On a robot's electronics tray, a row of plug-in units stands behind the circuit boards. Their plugs face up. The leads that run from the boards to these plugs need a support to be tied to, so that vibration doesn't work the plugs loose.

- Fifteen leads or bundles, up to 9 mm thick, cross side by side, 12 mm apart.
- They are held 120 mm above the tray, each by its own cable tie, and must be replaceable one at a time.
- Free strip between units and boards: 29 mm. A board also limits the support at one end: its edge lies 12 mm outward of the middle of the M4 thread there.
- The tray has two M4 threads on the strip's middle line, 220 mm apart, reached from above.
- All leads together weigh under 1 kg. Pulling a plug tugs with up to 20 N.
- Indoors, dry.
- One per robot, 200 robots a year.

A bridge over the tray does it: one strip of 2 mm 5052, 22 mm wide, so that it stands in the 29 mm gap with room on both sides. It is laser-cut and bent four times, with the feet bent first. The legs stand 200 mm apart over their outer faces, and the feet turn outward to the two M4 screws, where a driver reaches them from above.

The top has sixteen slots, 8 × 3 mm, on a 12 mm pitch. That leaves fifteen webs 9 mm wide, one under each lead. A tie goes down one slot and up the next, so any lead can be cut free alone.

A 20 N tug in the middle gives at most 20 × 200 / 4 = 1 Nm. Across a slot 14 mm of width remain, which makes about 107 MPa, below yield. The slots have round ends, and tumbling takes the burrs off, so that the edges don't cut ties or insulation. It is anodised.

The model, in CadQuery:

```python
"""Lacing bar. The leads cross it on the webs between its tie slots.

It is drawn in its place on the robot: x is forward, y to the left, z up from the ground. The tray's top is at TRAY_Z.
"""

import cadquery as cq

CLEAR = {2: 2.4, 3: 3.4, 4: 4.5, 5: 5.5, 6: 6.6, 8: 9, 10: 11}  # ISO 273 medium
SKIN = 2
THIN = 1.5
TUBE = 30
TAIL_Z = 309
REAR_FLOOR_Z = TAIL_Z + TUBE / 2 + THIN
TRAY_T = 3
TRAY_MOUNT_H = 15
TRAY_Z = REAR_FLOOR_Z + TRAY_MOUNT_H + TRAY_T
LACING_X, LACING_Z, LACING_SPAN, LANES = -297, 464, (-60, 140), range(-44, 125, 12)
LACING_SCREWS = [(LACING_X, LACING_SPAN[0] - 10), (LACING_X, LACING_SPAN[1] + 10)]

right, left = LACING_SPAN


def bends(z):
    """Selects the two bend edges at height z."""
    return cq.selectors.BoxSelector((LACING_X - 1, right - 5, z - 0.5), (LACING_X + 1, left + 5, z + 0.5))


line = [(left + 18, TRAY_Z + SKIN), (left, TRAY_Z + SKIN), (left, LACING_Z), (right, LACING_Z), (right, TRAY_Z + SKIN), (right - 18, TRAY_Z + SKIN)]
underside = [
    (right - 18, TRAY_Z),
    (right + SKIN, TRAY_Z),
    (right + SKIN, LACING_Z - SKIN),
    (left - SKIN, LACING_Z - SKIN),
    (left - SKIN, TRAY_Z),
    (left + 18, TRAY_Z),
]

bar = (
    cq.Workplane("YZ", origin=(LACING_X, 0, 0))
    .polyline(line + underside)
    .close()
    .extrude(22 / 2, both=True)
    .edges(bends(TRAY_Z + SKIN) + bends(LACING_Z - SKIN))
    .fillet(SKIN)
    .edges(bends(TRAY_Z) + bends(LACING_Z))
    .fillet(2 * SKIN)
)

tie_slots = (
    cq.Workplane("XY", origin=(0, 0, LACING_Z))
    .pushPoints([(LACING_X, y + LANES.step / 2) for y in (LANES.start - LANES.step, *LANES)])
    .slot2D(8, 3)
    .extrude(-SKIN)
)
screw_holes = (
    cq.Workplane("XY", origin=(0, 0, TRAY_Z))
    .pushPoints(LACING_SCREWS)
    .circle(CLEAR[4] / 2)
    .extrude(SKIN)
)

result = bar.cut(tie_slots).cut(screw_holes)
```
